This removable plate carries one mains socket and closes the window of a steel box inside a charging cart. The window is 70 x 52 mm. With the socket's centre as datum, the window's centre is 10 mm to the right, and M4 threads in the box wall lie at 33 mm left and 53 mm right, level with the socket. The bought socket has a 36 x 40 mm body and a bezel of 40 x 44. It snaps in from the front and grips a panel up to 1.3 mm thick, paint included. A plug up to 48 mm wide is pushed in and pulled out by hand. The plate needs its own earth point, an M4 stud whose lug points down behind it and must pass the window. 2,000 are needed each year.

The socket's clips settle the thickness: 1 mm DC01 steel plus powder coat stays within their 1.3 mm grip. Its cut-out is 36.4 x 40.4, which allows for paint on the edges.

The plate is 102 x 66 mm with 3 mm corners. It covers the window by 16 mm at each end, where the screws sit 8 mm from the edge, and by 7 mm above and below. The screw holes are 5.5 mm for M4, so the plate can shift a little to meet both threads.

The earth stud goes 33 mm right of the socket and 10 up. That is clear of the plug, and behind the plate the lug has the wider side of the window to hang in. A flat piece with one window and three holes needs no tooling, so it is laser cut, tumbled to take off the burrs, and coated with the earth point masked.

The model, in CadQuery:

```python
"""Faceplate."""

import cadquery as cq

SHEET = 1
STUD = 4
PANEL_HOLE = 5.5
SOCKET = (36, 40)
FACEPLATE, FACEPLATE_X, FACEPLATE_EARTH = (102, 66), 10, (33, 10)  # measured from the socket's centre
FACEPLATE_SCREWS = [(FACEPLATE_X + x, 0) for x in (-43, 43)]
PANEL_PLAY = 0.4


def cutout(size):
    return size[0] + PANEL_PLAY, size[1] + PANEL_PLAY


result = (
    cq.Workplane("XY")
    .center(FACEPLATE_X, 0)
    .rect(*FACEPLATE)
    .extrude(-SHEET)
    .edges("|Z")
    .fillet(3)
    .copyWorkplane(cq.Workplane("XY"))
    .rect(*cutout(SOCKET))
    .cutBlind(-SHEET)
    .copyWorkplane(cq.Workplane("XY"))
    .pushPoints(FACEPLATE_SCREWS)
    .hole(PANEL_HOLE)
    .copyWorkplane(cq.Workplane("XY"))
    .pushPoints([FACEPLATE_EARTH])
    .hole(STUD)
)
```
